- A thin plastic cover closes each end of a spraying drone's body. The post gives its end face something firm to be screwed to.
- Datum: where the cover's inner face crosses mid-height; y runs inward, z up.
- Two decks lie at z ±20. Each has a 4.5 mm hole for an M4 screw on the post's centre line, 13 mm inward.
- The cover's face leans 6° inward toward the top. Its M3 screw enters square to that face at z -10.
- A slanting wall runs behind the post, 24.5 mm from the datum at its nearest, with leads and a circuit board beyond it: keep within 24 mm of the datum.
- Load: a few newtons from the cover in a hard landing, and hands pressing on it.
- Outdoors, wet with spray.
- 1,200 a year, four to a machine.

The post is a spacer with three threads, so the cheapest form is a slice of flat bar. I saw 6061-T6 bar 40 mm high and 10 mm wide, with one cut at 6°, and the cover then lies flat on the sloping face instead of bending round an edge.

Depth is set by the screws, which come close to each other at the bottom. The M3 hole is 9 mm deep and ends about 8 mm inward; the M4 thread begins at 11 mm. That leaves 3 mm of metal between them. Behind the M4 screw another 3 mm remains, which makes the post 18 mm deep at mid-height.

M4 threads of 8.5 mm at top and bottom clamp the post between the decks, and friction keeps it from turning. The 10 mm width leaves 3 mm beside each M4. The load needs none of this strength. Tumbling takes off the burrs and anodising keeps spray off.

The part in FreeCAD (millimetres):

```python
"""Cover post."""

import math

import FreeCAD as App
import Part
from FreeCAD import Vector

DOWN = Vector(0, 0, -1)
SIDES = (-1, 1)
PITCH = {3: 0.5, 4: 0.7, 5: 0.8, 6: 1, 14: 1.5, 16: 1, 36: 1, 52: 2}
STUB = 40
POST_W = 10
POST_DEPTH = 18
POST_SCREW_Z = -10
FACE_DRAFT = 6


def tan(degrees):
    return math.tan(math.radians(degrees))


def drills(bores):
    """What a list of holes takes away. Threads are plain; the tap drill runs on below them."""
    tools = []
    for at, along, d, depth, thread in bores:
        tools.append(Part.makeCylinder(d / 2, thread, at, along))
        tools.append(Part.makeCylinder((d - PITCH[d]) / 2, depth, at, along))
    return tools


# at, along, d, depth, thread
POST_BORES = [(Vector(0, POST_SCREW_Z * tan(FACE_DRAFT), POST_SCREW_Z), Vector(0, 1, -tan(FACE_DRAFT)), 3, 9, 7.5)]
POST_BORES += [(Vector(0, POST_DEPTH - POST_W / 2, z * STUB / 2), DOWN * z, 4, 10.5, 8.5) for z in SIDES]

lean = STUB / 2 * tan(FACE_DRAFT)
profile = Part.makePolygon([
    Vector(-POST_W / 2, -lean, -STUB / 2),
    Vector(-POST_W / 2, POST_DEPTH, -STUB / 2),
    Vector(-POST_W / 2, POST_DEPTH, STUB / 2),
    Vector(-POST_W / 2, lean, STUB / 2),
    Vector(-POST_W / 2, -lean, -STUB / 2),
])
post = Part.Face(profile).extrude(Vector(POST_W, 0, 0))
for tool in drills(POST_BORES):
    post = post.cut(tool)

result = post
Part.show(result)
```
